A fuel tank in an unmanned aircraft needs a floor to stand on. Full, it weighs 41 kg, and it sees 3.8 g downward and 3 g aft.

Datum: nose tip, x aft, y from the centre plane.

- Rests on two box beams, 25.4 mm wide, at y = ±30, which have 2.8 mm holes for its screws at x = 1,462 and 1,970.
- Fits between bulkheads at x = 1,446 and 1,987. The side walls leave ±165 mm in front and ±195 mm from x = 1,560 aft.
- Tank: 505 x 340 mm, centred at x = 1,722.
- Four chocks, 20 x 50 mm, hold the tank's ends at x = 1,471 and 1,973, y = ±68.
- Two straps end in M4 screws at x = 1,620 and 1,860, y = ±184.
- An outlet elbow under the tank at x = 1,524 points 24 mm aft, and has a 20 mm seat. The tank is lowered with it fitted.
- Petrol vapour and damp. 24 a year.

A flat plate with many holes suits laser-cut plywood, 6 mm thick; against vapour and damp it still needs varnish. It glues well to the chocks, and needs no tool.

At 3.8 g the tank presses with 1.53 kN. The part outside each beam carries about 570 N at 64 mm, or 36 N m. Over 505 mm of 6 mm plywood that is 12 MPa.

The plate is 537 x 388 mm, which leaves 2 mm to each bulkhead. Its front corners are cut off by 110 mm, as the walls close in there; the remaining front edge still holds the chocks. Six 84 mm holes beside the beams save mass.

A slot of 48 x 24 mm lets the elbow through as the tank comes down. Four 5.6 mm holes take blind nuts for the straps, and four 4 mm holes over the beams take the floor's own screws.

CAD program (CadQuery, mm):

```python
"""Tank floor.

x runs forward from the nose tip, so the brief's stations are negative here; z = 0 is the plate's middle plane.
"""

import cadquery as cq

PLY = 6
LOWER_Y = 30
FLOORS = {"payload": (-1432, -698, 120, (-1390, -740)), "tank": (-1985, -1448, 194, (-1970, -1462)), "rear": (-2282, -1995, 150, (-2262, -2015))}
TANK_X = -1722
TANK = (505, 340, 330)
SUMP_X = -1524
SUMP_D = 12
SUMP_ELBOW = (22, 24)
STRAP_XS = (-1620, -1860)

BARRELS = {3: 4.6, 4: 5.6, 6: 7.6}

STRAP_SCREWS = [(x, side * (TANK[1] / 2 + 14)) for x in STRAP_XS for side in (1, -1)]


def floor_screws(name):
    return [(x, side * LOWER_Y) for x in FLOORS[name][3] for side in (1, -1)]


name = "tank"

rear, front, half, _ = FLOORS[name]
# the side walls close in toward the front
outline = [
    (rear, -half),
    (front - 110, -half),
    (front, -half + 110),
    (front, half - 110),
    (front - 110, half),
    (rear, half),
]

result = (
    cq.Workplane("XY")
    .polyline(outline)
    .close()
    .pushPoints(STRAP_SCREWS)
    .circle(BARRELS[4] / 2)
    .pushPoints([(TANK_X + u, side * 104) for u in (-130, -20, 90) for side in (1, -1)])
    .circle(84 / 2)
    .pushPoints([(SUMP_X - SUMP_ELBOW[1] / 2, 0)])
    .slot2D(SUMP_ELBOW[1] + 2 * SUMP_D, 2 * SUMP_D)
    .pushPoints(floor_screws(name))
    .circle(4 / 2)
    .extrude(PLY / 2, both=True)
)
```
